A drone's belly door hangs on two arms, and this is the rear one, which is also driven. Sizes are from the pivot axis, seen from behind. The pivot is a fixed 4 mm pin that reaches 19 mm forward from a frame, with a 1 mm collar at its foot. The door's inner face lies 31.5 mm below the axis at the middle of the belly, 62 mm to the left, and curves up to both sides. Two 2.2 mm screws come up through it, 38 and 86 mm to the left and 19 mm ahead of the frame. The shell's edge is 6 mm left and 18 mm below. The door opens by 120°. A link pulls on an M3 screw 15 mm from the axis, 16° left of upright, with up to 59 N (its servo's 0.6 N m, stalled with the door shut), on a bush that seats 25 mm ahead of the frame. 400 a year.

The pivot lies behind the shell's edge, so a straight arm would hit that edge as the door opens. The arm bends round it instead. The edge is 19.3 mm from the axis, and the bend has an inner radius of 20.5 mm, so it passes with about 1 mm to spare through all 120°. The bend is 5 mm thick and 12 mm wide.

Its foot is a rib 5.5 mm high that follows the door over 98 mm, takes both screws in 1.7 mm pilot holes and stiffens the sheet. The hub is 23.6 mm long with a 4.3 mm bore. It stops 0.4 mm short of the collar, and can slide off forward once the door and the link are unscrewed and the arm is swung a little inward, clear of the opening's rim. A 4 mm hole takes a heat-set insert for the link. Such a shape suits printing; I use solid ASA, laid flat so that the layers follow the bend.

CAD program (build123d, mm):

```python
"""Rear door arm, seen from behind: x to the right, y up, z aft from its front face, 25 mm ahead of the frame.

The pivot axis is at x = 62, y = 36. In the hull's functions x runs aft, y to the right and z up.
"""

import math
from bisect import bisect
from build123d import *

HULL = [(-446, 27, 163, 190, 217, 2.0, 2.0), (-436, 38, 150, 186, 223, 2.0, 2.0), (-418, 51, 133, 180, 229, 2.0, 2.0),
        (-392, 63, 114, 174, 232, 2.0, 2.0), (-342, 79, 85, 172, 233, 2.2, 2.1), (-276, 87, 53, 168, 233, 2.4, 2.3),
        (-200, 90, 30, 165, 233, 2.5, 2.6), (-100, 91, 15, 162, 233, 2.5, 2.9), (0, 92, 7, 160, 233, 2.5, 3.0),
        (120, 93, 3, 160, 226, 2.5, 3.0), (240, 91, 3, 162, 209, 2.6, 3.0), (320, 86, 9, 165, 199, 2.8, 3.0),
        (400, 79, 22, 167, 195, 2.8, 2.9), (480, 69, 44, 169, 194, 2.8, 2.7), (560, 57, 70, 171, 194, 2.8, 2.5),
        (650, 47, 93, 172, 193, 2.7, 2.4), (750, 38, 111, 173, 193, 2.6, 2.3), (850, 31, 126, 174, 192, 2.5, 2.3),
        (950, 28, 141, 174, 191, 2.4, 2.2), (1025, 26, 152, 174, 191, 2.3, 2.2), (1054, 20, 159, 174, 188, 2.1, 2.1),
        (1070, 8, 168, 174, 180, 2.0, 2.0)]
HULL_WALL = 1.5
SEAM_DRAFT = math.tan(math.radians(1.5))  # the halves leave their tools
BOND = 0.15
UP = (Align.CENTER, Align.CENTER, Align.MIN)


def smooth(rows, x):
    """The row at x, on curves through the rows that never overshoot them."""
    k = min(max(bisect([r[0] for r in rows], x) - 1, 0), len(rows) - 2)
    rate = lambda i, j: (rows[i + 1][j] - rows[i][j]) / (rows[i + 1][0] - rows[i][0])

    def slope(i, j):
        p, q = rate(max(i - 1, 0), j), rate(min(i, len(rows) - 2), j)
        return 2 * p * q / (p + q) if p * q > 0 else 0

    return [hermite(x, rows[k][0], rows[k][j], slope(k, j), rows[k + 1][0], rows[k + 1][j], slope(k + 1, j)) for j in range(1, len(rows[0]))]


def hermite(x, x0, a, p, x1, b, q):
    h, t = x1 - x0, (x - x0) / (x1 - x0)
    return (1 + 2 * t) * (1 - t) ** 2 * a + t * (1 - t) ** 2 * h * p + t * t * (3 - 2 * t) * b + t * t * (t - 1) * h * q


def steps(a, b, n):
    return [a + (b - a) * k / n for k in range(n + 1)]


def curve(points):
    return Edge.make_spline([Vector(p) for p in points], parameters=list(range(len(points))))


def closed(*runs):
    """A wire of splines through each run of points, joined by straight lines."""
    edges = []
    for run, after in zip(runs, runs[1:] + runs[:1]):
        if len(run) > 1:
            edges.append(curve(run))
        if (Vector(run[-1]) - Vector(after[0])).length > 1e-6:
            edges.append(Edge.make_line(run[-1], after[0]))
    return Wire(edges)


def hull_skin(x, angle):
    half, keel, mid, back, above, below = smooth(HULL, x)
    c, s = math.cos(math.radians(angle)), math.sin(math.radians(angle))
    n, high = (above, back - mid) if s > 0 else (below, mid - keel)
    r = (abs(c) ** n + abs(s) ** n) ** (-1 / n)
    return Vector(x, half * r * c, mid + (high - SEAM_DRAFT * half * r * abs(c)) * r * s)


def hull_normal(x, angle):
    along, round_ = hull_skin(x + 0.5, angle) - hull_skin(x - 0.5, angle), hull_skin(x, angle + 0.05) - hull_skin(x, angle - 0.05)
    return round_.cross(along).normalized()


def hull_height(x, y, way=1):
    """z of the back (way 1) or the belly (way -1)."""
    half, keel, mid, back, above, below = smooth(HULL, x)
    n, high = (above, back - mid) if way > 0 else (below, mid - keel)
    return mid + way * (high - SEAM_DRAFT * abs(y)) * (1 - abs(y / half) ** n) ** (1 / n)


def rounded(corners):
    """A face with straight sides through corners (u, v) or (u, v, radius)."""
    with BuildSketch() as sketch:
        with BuildLine():
            Polyline(*[c[:2] for c in corners], close=True)
        make_face()
        for c in corners:
            if len(c) > 2 and c[2]:
                fillet(sketch.vertices().sort_by_distance((c[0], c[1], 0))[0], c[2])
    face = sketch.sketch.face()
    return face if face.normal_at().Z > 0 else -face


def on_hull(x, angle):
    """A frame on the skin, z outward and x aft."""
    n = hull_normal(x, angle)
    return Location(Plane(hull_skin(x, angle), x_dir=Vector(1, 0, 0) - n * n.X, z_dir=n))


def polar(centre, radius, angle):
    return centre[0] + radius * math.cos(math.radians(angle)), centre[1] + radius * math.sin(math.radians(angle))


INSIDE = HULL_WALL + BOND
BAY_FRAME_X = 248
DOOR_AT = (62, 36)
DOOR_ROCKER = 15
DOOR_SPOKE = 106
DOOR_PIN = 4
GOOSENECK = (20.5, 25.5)
ARM_THICK = 12
DOOR_RIB, DOOR_SCREW_ANGLES = (-47, 51, 5.5), (-105, -75)  # the arms and a rib run across the door: from y, to y, height
DOOR_COLLAR = (8, 1)
DOOR_END_PLAY = 0.4
SPACER = 8
CRANK_TOP = 17
DOOR_ARM_X = (38, BAY_FRAME_X - SPACER - CRANK_TOP)


def door_seats(x):
    """On the door's skin at the two screws of the arm whose front face is at x."""
    return [on_hull(x + ARM_THICK / 2, angle) for angle in DOOR_SCREW_ANGLES]


def door_sole(x, start, end):
    """Points (y, z) across the inside of the door, under a rib whose front face is at x."""
    slope = lambda y: hull_height(x, y + 0.5, -1) - hull_height(x, y - 0.5, -1)
    return [(y, max(hull_height(at, y, -1) for at in (x, x + ARM_THICK)) + INSIDE * math.hypot(1, slope(y))) for y in steps(start, end, 16)]


def door_arm(x, hub):
    """A gooseneck (y, z) with a rib across the door; its front face is at x, its hub runs from hub[0] to hub[1]."""
    (inner, outer), (start, end, high) = GOOSENECK, DOOR_RIB
    sole = door_sole(x, start, end)
    with BuildPart() as arm:
        with BuildSketch():
            with Locations(DOOR_AT):
                Circle(outer)
                Circle(inner, mode=Mode.SUBTRACT)
            add(rounded([DOOR_AT] + [polar(DOOR_AT, 2 * outer, DOOR_SPOKE + a) for a in (0, 56, 112)]), mode=Mode.INTERSECT)
            with Locations(Location(polar(DOOR_AT, (inner + outer) / 4, DOOR_SPOKE), DOOR_SPOKE)):
                SlotCenterToCenter((inner + outer) / 2, outer - inner)
            with Locations(DOOR_AT, polar(DOOR_AT, DOOR_ROCKER, DOOR_SPOKE)):
                Circle(4)
            add(Face(closed(sole, [(end, sole[-1][1] + 1.2)], [polar(DOOR_AT, inner + 0.5, 212)], [polar(DOOR_AT, outer - 0.5, 190)],
                            [(y, z + high) for y, z in sole[-5::-1]])))
        extrude(amount=ARM_THICK)
        with Locations(*[Location(Plane.YZ.offset(x)).inverse() * seat for seat in door_seats(x)]):
            Cylinder(1.7 / 2, 20, mode=Mode.SUBTRACT)
        with Locations((*DOOR_AT, hub[0] - x)):
            Cylinder(3.8, hub[1] - hub[0], align=UP)
            Cylinder((DOOR_PIN + 0.3) / 2, hub[1] - hub[0], align=UP, mode=Mode.SUBTRACT)
    return arm.part


with BuildPart() as arm:
    add(door_arm(DOOR_ARM_X[1], (DOOR_ARM_X[1], BAY_FRAME_X - DOOR_COLLAR[1] - DOOR_END_PLAY)))
    with Locations(polar(DOOR_AT, DOOR_ROCKER, DOOR_SPOKE)):
        Cylinder(4 / 2, ARM_THICK, align=UP, mode=Mode.SUBTRACT)  # for an M3 heat-set insert

result = arm.part
```
